Inside a vending kiosk a 4.8 kg carrier runs sideways on a rail. This part supports rail and drive above a thin sheet deck.

x is from the cabinet's left side, y rearward from the rail's centre line, in mm.
- Deck: M6 nuts at x 110, 630, 800; y -25 and 58.
- Rail: M4 screws every 60 from x 205 to 745, entering 10 deep.
- Motor stand: 57 square at (58, 36), threaded M5 underneath at ±21, ±22.
- Belt tensioner: M4 at x 860, y 22 and 50.
- End buffers: M6 studs, 10 long, at x 159.3 and 790.7, y 0.
- Sensor: M3 at x 222 and 238, y -25.
- Room: x 2 to 908, y -85 to 75.
- Sag between deck fixings: 0.1 at most.
- Splashes of mix and rinse water.
- 200 a year.

Everything that must stay in line with the rail bolts to one flat bar. A standard 6061 section, 101.6 x 19.05 mm, covers all the hole positions, so it only has to be sawn to 848 mm, drilled and tapped.

Thickness follows from the longest gap between deck screws, 520 mm. With 47 N in the middle and simple supports, the bar sags 47 x 520³ / (48 x 69,000 x 58,530) = 0.03 mm. At half the thickness it would be eight times as much, over the 0.1 allowed.

The same thickness takes blind threads from above: M4 and M6 are 12 mm deep, and none breaks through to the wet deck. The motor stand is screwed from beneath, so its four holes have counterbores 10 mm wide and 6 deep that sink the heads above the deck. Six 6.6 mm holes take the deck screws.

CAD program (build123d, mm):

```python
"""Track bed."""

from build123d import *

PITCH = {3: 0.5, 4: 0.7, 5: 0.8, 6: 1, 8: 1.25}
CLEAR = {3: 3.4, 4: 4.5, 5: 5.5, 6: 6.6, 8: 9}
TRAVERSE = (200, 750)
BED_X, BED_Y, BED_T = (28, 876), (-34, 67.6), 19.05
TRACK_MID = sum(TRAVERSE) / 2
BED_SCREWS = [(x, y) for x in (110, 630, 800) for y in (-25, 58)]
BIG_RAIL = dict(w=15, h=15, length=610, pitch=60, count=10, screw=4, top=28, block=(61.4, 34), holes=26)  # profile rail 15
BELT_Y = 36
DRIVE_X = 58
IDLER_X = 838
STAND_SCREWS = [(x, y) for x in (-21, 21) for y in (-22, 22)]
BUFFER_D, HOME = 20, (230, -25)
SWITCH_HOLES = [(-8, 0), (8, 0)]


def block(x0, x1, y0, y1, z0, z1, mode=Mode.ADD):
    """A rectangular pad or pocket between its faces."""
    with Locations((x0, y0, z0)):
        Box(x1 - x0, y1 - y0, z1 - z0, align=Align.MIN, mode=mode)


def boss(d, z0, z1, at=((0, 0),), on=Plane.XY, mode=Mode.ADD):
    """Round bosses from z0 to z1 over a plane."""
    with Locations(*[on.location * Pos(x, y, (z0 + z1) / 2) for x, y in at]):
        Cylinder(d / 2, abs(z1 - z0), mode=mode)


def drill(d, at=((0, 0),), on=Plane.XY, depth=None):
    """Holes into the face that lies on a plane; without a depth, through 30 of metal on each side of it."""
    boss(d, -(depth or 30), 0 if depth else 30, at, on, Mode.SUBTRACT)


def tap(m, at, on, depth):
    """Blind tapped holes, with the tap drill two pitches deeper."""
    drill(m, at, on, depth)
    drill(round(m - PITCH[m], 1), at, on, depth + 2 * PITCH[m])


def about(centre, points):
    return [(centre[0] + x, centre[1] + y) for x, y in points]


def facing(origin, normal, x_dir=None):
    return Plane(origin, x_dir or ((0, 1, 0) if normal[0] else (1, 0, 0)), normal)


def flipped(points):
    """Points as they lie on the underside."""
    return [(x, -y) for x, y in points]


UNDER = facing((0, 0, 0), (0, 0, -1))


def rail_holes(rail):
    return [(k - (rail["count"] - 1) / 2) * rail["pitch"] for k in range(rail["count"])]


BUFFERS = [(TRAVERSE[0] - BIG_RAIL["block"][0] / 2 - BUFFER_D / 2, 0), (TRAVERSE[1] + BIG_RAIL["block"][0] / 2 + BUFFER_D / 2, 0)]
IDLER_SCREWS = [(22, -14), (22, 14)]

with BuildPart() as part:
    block(*BED_X, *BED_Y, -BED_T, 0)
    drill(CLEAR[6], BED_SCREWS)
    tap(4, [(TRACK_MID + x, 0) for x in rail_holes(BIG_RAIL)] + about((IDLER_X, BELT_Y), IDLER_SCREWS), Plane.XY, 12)
    tap(6, BUFFERS, Plane.XY, 12)
    tap(3, about(HOME, SWITCH_HOLES), Plane.XY, 8)
    drill(CLEAR[5], about((DRIVE_X, BELT_Y), STAND_SCREWS))
    drill(10, flipped(about((DRIVE_X, BELT_Y), STAND_SCREWS)), UNDER.offset(BED_T), 6)

result = part.part
```
